The coil former of a 600 V transformer insulates the windings from the core and gives them their shape. Datum: centre of its underside.

It slides down over a steel leg of 57 x 31.75 mm, in windows 15.875 mm wide and 47.6 mm high. Outside its tube the windings build 13 mm on the sides and 17 mm on the ends, where they stand clear of the core. Sleeved leads, 2 mm across, leave upward: two at one end at y = ±17, the first 33 mm from the centre; four at the other at y = ±17 and ±6.75, the first 41 mm out. They are already spliced, so they cannot be threaded. At each end a terminal block stands on the top, on ribs 2.2 mm wide at y = 0 and ±13.5 and on a heel that reaches 2.8 mm out from the core's face, and passes on a 150 N push. The coil reaches 120 °C. Yearly need: 20,000.

Glass-filled, flame-retardant PA6 bears the heat and fills thin walls, so the former is injection moulded. The mould halves meet at the middle of the bore; two slides form the winding space.

The bore is 57.7 x 32.15 mm at its middle and opens at 0.6° both ways, with a 0.4 mm chamfer below to find the leg. The tube wall is 1.1 mm at mid-height and thins toward the flanges, to about 0.85 mm on its long sides and 0.7 mm at the corners of its short ones. Height is 47.2 mm, 0.4 mm under the window.

Both flanges are 93.7 x 60.2 mm, to hold back the whole winding, and 1.2 mm thick at the centre line. The top one has six slots, 3.4 mm wide and open at the rim, so each lead is laid in sideways. The slots start at least 3 mm out from the core's face and miss the blocks' heels and ribs, which stand on solid flange. The tube's upright corners, round which the wire bends, are rounded 1.1 mm, and its roots at the flanges 0.5 mm.

The part in CadQuery (millimetres):

```python
"""Bobbin."""

from math import radians, tan
import cadquery as cq

DRAFT, CORNER_R = 0.6, 0.5
UNIT = 25.4 * 5 / 8
STACK = 57
BOBBIN_H, BOBBIN_WALL, CHEEK_T, LEAD_IN = 47.2, 1.1, 1.2, 0.4
STACK_PLAY, TONGUE_PLAY = 0.7, 0.4
LEAD_Y, LEAD_SLOT, CORE_LAND = 17, 3.4, 3
PRIMARY_OD = 0.44
PRIMARY_LAYERS = 16
SECONDARY_OD = 0.65
SECONDARY_LAYERS = 4
HALVES = 2  # of the secondary, wound one over the other
FILM_T, TAPE_T = 0.025, 0.3
PACK, NEST = 4, 0.9  # polyester film covers each pack of layers, in which they bed in each other's grooves
BOW, LEAD_BULGE = 1.1, 2
PACK_WIRES = 1 + (PACK - 1) * NEST
PRIMARY_SIDE = BOW * PRIMARY_LAYERS / PACK * (PACK_WIRES * PRIMARY_OD + FILM_T)
SECONDARY_SIDE = BOW * HALVES * SECONDARY_LAYERS / PACK * (PACK_WIRES * SECONDARY_OD + FILM_T)


def grown(outline, end, side):
    length, width, radius = outline
    return length + 2 * end, width + 2 * side, radius + end


BORE = (STACK + STACK_PLAY, 2 * UNIT + TONGUE_PLAY)
TUBE = grown((*BORE, 0), BOBBIN_WALL, BOBBIN_WALL)
PRIMARY = grown(TUBE, PRIMARY_SIDE + LEAD_BULGE, PRIMARY_SIDE)
BARRIER = grown(PRIMARY, TAPE_T, TAPE_T)
SECONDARY = grown(BARRIER, SECONDARY_SIDE + LEAD_BULGE, SECONDARY_SIDE)
WRAP = grown(SECONDARY, TAPE_T, TAPE_T)
WINDING_H = BOBBIN_H - 2 * CHEEK_T
BAYS = 4
PITCH = 13.5
BAY_YS = [(bay - (BAYS - 1) / 2) * PITCH for bay in range(BAYS)]
LEAD_YS = [-LEAD_Y, *BAY_YS[1:-1], LEAD_Y]


def lead_slots():
    """The room in the bobbin's top flange for the leads: two of the primary on the left, four of the secondary on the right."""
    rim = WRAP[0] / 2
    top = cq.Workplane("XY", origin=(0, 0, BOBBIN_H))
    primary = (
        top.pushPoints([(-rim, -LEAD_Y), (-rim, LEAD_Y)])
        .slot2D(WRAP[0] - STACK - 2 * CORE_LAND, LEAD_SLOT)
        .extrude(-CHEEK_T)
    )
    secondary = (
        top.pushPoints([(rim, y) for y in LEAD_YS])
        .slot2D(WRAP[0] - BARRIER[0], LEAD_SLOT)
        .extrude(-CHEEK_T)
    )
    return primary.union(secondary)


slope = tan(radians(DRAFT))
x, y, rim = TUBE[0] / 2, TUBE[1] / 2, WRAP[1] / 2
middle = (0, 0, BOBBIN_H / 2)

# Both flanges cover the whole build, and thin toward the sides
z = WINDING_H / 2
winding = (
    cq.Workplane("YZ", origin=middle)
    .polyline([
        (0, z), (rim, z + rim * slope), (rim, -z - rim * slope),
        (0, -z), (-rim, -z - rim * slope), (-rim, z + rim * slope),
    ])
    .close()
    .extrude(WRAP[0] / 2, both=True)
)
bobbin = (
    cq.Workplane("XY")
    .rect(*SECONDARY[:2])
    .extrude(BOBBIN_H)
    .edges("|Z")
    .fillet(SECONDARY[2])
    .cut(winding)
)

# Tube
corner = x - y * slope
tube = (
    cq.Workplane("XY")
    .polyline([(x, 0), (corner, y), (-corner, y), (-x, 0), (-corner, -y), (corner, -y)])
    .close()
    .extrude(BOBBIN_H)
    .edges("|Z and (>Y or <Y)")
    .fillet(TUBE[2])
)
bobbin = (
    bobbin.union(tube)
    .edges("not |Z")
    .edges(cq.selectors.BoxSelector((-x - 1, -y - 1, LEAD_IN), (x + 1, y + 1, BOBBIN_H - LEAD_IN)))
    .fillet(CORNER_R)
)

# Bore, narrowest at its middle, with a lead-in for the centre leg
half_bore = (
    cq.Workplane("XY", origin=middle)
    .rect(*BORE)
    .workplane(offset=BOBBIN_H / 2)
    .rect(BORE[0] + BOBBIN_H * slope, BORE[1] + BOBBIN_H * slope)
    .loft()
)
bobbin = (
    bobbin.cut(half_bore)
    .cut(half_bore.mirror("XY", middle))
    .faces("<Z")
    .edges(cq.selectors.BoxSelector((-x, -y, -1), (x, y, 1)))
    .chamfer(LEAD_IN)
    .cut(lead_slots())
)

result = bobbin
```
